The main counterweight of a scroll pump cannot lie in the plane of the orbiting scroll, which leaves a couple that rocks the shaft. A second weight near the shaft's rear end cancels it.
- Unbalance needed: about 0.5 kg mm, on the side of the shaft's key.
- Seat: a shaft tail of 10 mm diameter, 15 mm long, behind a shoulder of 13.8 mm. A 3 x 3 x 10 mm key stands 1.2 mm proud.
- An 11 mm long coupling hub, 30 mm in diameter, follows on the same tail and key. An end screw with a washer must clamp hub and weight against the shoulder.
- A fixed wall lies 1.5 mm ahead of the shoulder. On it, six screw heads of 5.5 mm diameter, on 36 mm radius, reach 1.5 mm behind the shoulder.
- It turns at 3,200 rpm in room air; 5,000 are needed a year.

The weight is a flat half disc round a 25 mm hub, with its heavy side on the key's side. Its radius of 30 mm passes the screw heads with 3.25 mm to spare.

Thickness has two jobs. For the balance, 2/3 × (30³ - 12.5³) × 4.5 = 75,000 mm⁴, which at 6.9 g/cm³ is 0.52 kg mm. For the clamping, 4.5 + 11 = 15.5 mm is half a millimetre more than the tail, so the washer presses on the hub and not on the shaft's end. With a 4 mm weight the stack would only be flush.

The keyway fixes the weight's angle to the crank, without which it could add to the couple instead of cancelling it. The bore is 10.05 mm and slides on.

One outline at one level suits pressing and sintering: bore, keyway and rounded corners come out of the die, and steel gives the moment in a thin part.

CAD program (build123d, mm):

```python
"""Trim weight."""

from build123d import *

TAIL_D = 10
WEIGHT_R = 30
WEIGHT_HUB_R = 12.5
TRIM_T = 4.5
SLIP = 0.05
TAIL_KEY = (3, 10, 1.8)


def weight_outline(bore, key, turn):
    """Half a disc round a keyed hub; unturned, it lies opposite the key."""
    width, _, depth = key
    with BuildSketch() as outline:
        Rectangle(2 * WEIGHT_R + 1, WEIGHT_R + 1, turn, align=(Align.CENTER, Align.MAX))
        Circle(WEIGHT_R, mode=Mode.INTERSECT)
        Circle(WEIGHT_HUB_R)
        fillet([v for v in outline.vertices() if abs(v.Y) < 0.01], 2)
        Circle((bore + SLIP) / 2, mode=Mode.SUBTRACT)
        Rectangle(width, bore / 2 + width - depth + 0.3, align=(Align.CENTER, Align.MIN), mode=Mode.SUBTRACT)
        fillet([v for v in outline.vertices() if abs(v.X) < width and v.Y > 0], 0.4)
    return outline.sketch


with BuildPart() as weight:
    extrude(weight_outline(TAIL_D, TAIL_KEY, 180), TRIM_T, dir=(0, 0, 1))

result = weight.part
```
